A barbell cup hangs on a 25 mm pin pushed through a 76.2 mm square upright, its corners rounded to 6 mm, from the front. Nothing yet stops the pin sliding out again. Design the part that does, fixed to the back of the cup. A quarter turn of the cup about its pin must free it.

From the pin's axis and the upright's front face:

- The cup's back plate is 70 mm wide, centred on the pin, 6 mm in front of the upright. Your part fills that gap, centred 87 mm below the pin.
- In the lowest position an arm lies 122 mm below the pin.
- When the rack is folded there is 15 mm free outside the upright and 19 mm behind it, but only 10.6 mm where the head of a wall screw stands behind the upright's outer edge, level with your part when the cup is in its top hole.

Racking the barbell can push the cup forward with 500 N. The left and right cups should share one part. We need 6,000 a year.

A U of steel strip goes round the outer side and back of the upright. Its front leg fills the 6 mm gap behind the cup, so 6 mm plate is the natural choice. S235 is enough and welds well. It is laser cut, bent twice, tumbled, and coated once welded to the cup.

The strip is 64 mm high. Centred 87 mm below the pin, it ends 3 mm above the arm, and its upper edge is 55 mm from the pin. After a quarter turn that edge is beyond the upright's side, 38 mm from the pin, so the cup pulls straight out.

There is 2 mm of play at the side and back, and the strip stands 8 mm proud of the upright on both. The back leg spans the full width. With 500 N at its very tip, it bends at 500 × 81 / 384 = 105 N/mm². Being symmetrical in height, it turns over to fit the other cup.

The part in FreeCAD (millimetres):

```python
"""Cup wrap. The origin is in the upright's front face, 87 mm below the pin's axis."""

import FreeCAD as App
import Part
from FreeCAD import Vector

INCH = 25.4
TUBE = 3 * INCH
PLATE = 6
BEND_R = 8
CORNER_R = 4
WRAP_H = 64
WRAP_GAP = 2
WRAP_FRONT = 27  # reach of the front leg past the pin
WRAP_X, WRAP_Y = TUBE / 2 + WRAP_GAP + PLATE / 2, TUBE + WRAP_GAP + PLATE / 2


def edges_at(shape, direction, x):
    """The straight edges of shape along direction whose middle is at x."""
    return [
        e
        for e in shape.Edges
        if isinstance(e.Curve, Part.Line)
        and abs(e.Curve.Direction.dot(direction)) > 0.9999
        and abs(e.CenterOfMass.x - x) < 1e-3
    ]


# The bent plate seen on edge, with sharp bends
section = [
    (-WRAP_FRONT, -PLATE),
    (WRAP_X + PLATE / 2, -PLATE),
    (WRAP_X + PLATE / 2, WRAP_Y + PLATE / 2),
    (-TUBE / 2, WRAP_Y + PLATE / 2),
    (-TUBE / 2, WRAP_Y - PLATE / 2),
    (WRAP_X - PLATE / 2, WRAP_Y - PLATE / 2),
    (WRAP_X - PLATE / 2, 0),
    (-WRAP_FRONT, 0),
]

outline = Part.makePolygon([Vector(x, y, -WRAP_H / 2) for x, y in section + section[:1]])
wrap = Part.Face(outline).extrude(Vector(0, 0, WRAP_H))

# Inside, then outside of the bends
Z = Vector(0, 0, 1)
wrap = wrap.makeFillet(BEND_R, edges_at(wrap, Z, WRAP_X - PLATE / 2))
wrap = wrap.makeFillet(BEND_R + PLATE, edges_at(wrap, Z, WRAP_X + PLATE / 2))

# The edges through the plate at its two cut ends
Y = Vector(0, 1, 0)
wrap = wrap.makeFillet(CORNER_R, edges_at(wrap, Y, -TUBE / 2) + edges_at(wrap, Y, -WRAP_FRONT))

result = wrap
Part.show(result)
```
